Where a robot's wiring harness enters and leaves its conduit, it must be gripped so that no tug reaches the plugs. This part is the loose half of that grip.

What it meets, measured from the harness's axis:
- a fixed half with a flat face through the axis, a half-round saddle of 17 mm diameter, and M3 threads 11.5 mm to each side;
- a slit rubber insert round the harness, 18 mm across when free, with 20.5 mm flanges that stand 8 mm apart;
- a harness of wires and three soft air hoses, which must not be pinched shut.

The pull is about 15 N. One of the two places has to pass through an opening of 52 x 38 mm, the shorter side along the line of the screws. Dry indoor use. Two per robot, 2,000 a year.

A tightened screw could pinch the air hoses shut, so the squeeze must not depend on the fitter's hand. The cap therefore seats flat on the fixed half. With both saddles at 17 mm, the insert is pressed from 18 to 17 mm and no further.

The cap is a small block of 6061, 30 x 12 x 8 mm, milled from flat bar in two set-ups and cross-drilled in a jig. The width of 8 mm fits between the insert's flanges, which then carry the 15 N pull as a positive stop. Behind the saddle 3.5 mm of metal remains. The length of 30 mm leaves 3.5 mm beyond the screws' centres and passes the 38 mm side of the opening. Two 3.4 mm holes run straight through for M3 screws.

CAD program (build123d, mm):

```python
"""Clamp cap. It seats on the tongue of the conduit's socket, which is the fixed half, and this limits the squeeze on the air hoses.

The harness's axis is z, with z = 0 where the socket seats on its panel, so the cap lies from z = -18 to -10. Its flat face is on x = 0.
"""

from typing import NamedTuple
from build123d import *

DOWN = (Align.CENTER, Align.CENTER, Align.MAX)
PITCH = {3: 0.5, 4: 0.7, 5: 0.8, 6: 1, 8: 1.25}  # ISO 261 coarse threads
CLEAR = {3: 3.4, 4: 4.5, 5: 5.5, 6: 6.6, 8: 9}  # ISO 273 clearance holes
REAM_STOCK, REAM_PAST = 0.2, 0.6  # a reamed hole is drilled this much smaller and deeper
LEAD_IN = 0.5  # here the radius of the block's corners


class Holes(NamedTuple):
    """Like holes in a face that looks along out, at that level. Spots are the other two coordinates, in the order x, y, z."""

    out: str
    level: float
    spots: list
    d: float
    depth: float
    tap: str = ""  # "blind" or "through"
    head: tuple = (0, 0)  # counterbore: diameter, depth
    sink: float = 0  # countersink diameter
    reamed: bool = False
    run_out: float = 3  # pitches that the core goes past a blind thread

    def places(self, lift=0.0):
        """A location over each hole, lift above the face, with z pointing out."""
        k, sign = "XYZ".index(self.out[1]), int(self.out[0] + "1")
        way = tuple(sign * (i == k) for i in range(3))
        return [Plane((*spot[:k], self.level + sign * lift, *spot[k:]), z_dir=way).location for spot in self.spots]

    def seats(self):
        """Where the screw heads bear."""
        return self.places(-self.head[1])


def grid(us, vs):
    return [(u, v) for u in us for v in vs]


def both(size):
    return -size, size


SLEEVE_SPIGOT = 8
TONGUE_LENGTH, CLAMP_BORE, CLAMP_WIDTH, CLAMP_SIZE = 10, 17, 8, (12, 30)  # a cap clamps the harness, in a rubber insert, to the socket's tongue
CLAMP_Z = CLAMP_WIDTH / 2 - SLEEVE_SPIGOT - TONGUE_LENGTH
CLAMP_TAPS = Holes("-X", 0, grid(both(11.5), [CLAMP_Z]), 3, 11.5, "through")
CLAMP_HOLES = Holes("-X", -CLAMP_SIZE[0], CLAMP_TAPS.spots, CLEAR[3], CLAMP_SIZE[0])


def drill(*groups):
    """Cuts the holes in the piece that is being built. A blind thread is drilled deeper by its run-out."""
    for holes in groups:
        with Locations(*holes.places()):
            Cylinder(holes.d / 2, holes.depth, align=DOWN, mode=Mode.SUBTRACT)
            if holes.tap == "blind":
                Cylinder((holes.d - PITCH[holes.d]) / 2, holes.depth + holes.run_out * PITCH[holes.d], align=DOWN, mode=Mode.SUBTRACT)
            if holes.reamed:
                Cylinder((round(holes.d) - REAM_STOCK) / 2, holes.depth + REAM_PAST, align=DOWN, mode=Mode.SUBTRACT)
            if holes.head[0]:
                Cylinder(holes.head[0] / 2, holes.head[1], align=DOWN, mode=Mode.SUBTRACT)
            if holes.sink:
                Cone(holes.d / 2, holes.sink / 2, (holes.sink - holes.d) / 2, align=DOWN, mode=Mode.SUBTRACT)


def rounded(size, corner, at=(0, 0)):
    with BuildSketch() as outline:
        with Locations(at):
            RectangleRounded(*size, corner)
    return outline.sketch


def clamp_cap_outline():
    return rounded(CLAMP_SIZE, LEAD_IN, (-CLAMP_SIZE[0] / 2, 0))


def way(frame, x=0, y=0, z=1):
    return [round(v, 6) + 0.0 for v in (frame * Pos(x, y, z)).position - frame.position]


with BuildPart() as cap:
    extrude(Plane.XY.offset(CLAMP_Z) * clamp_cap_outline(), CLAMP_WIDTH / 2, both=True)
    with Locations((0, 0, CLAMP_Z)):
        Hole(CLAMP_BORE / 2)
    drill(CLAMP_HOLES)

result = cap.part
```
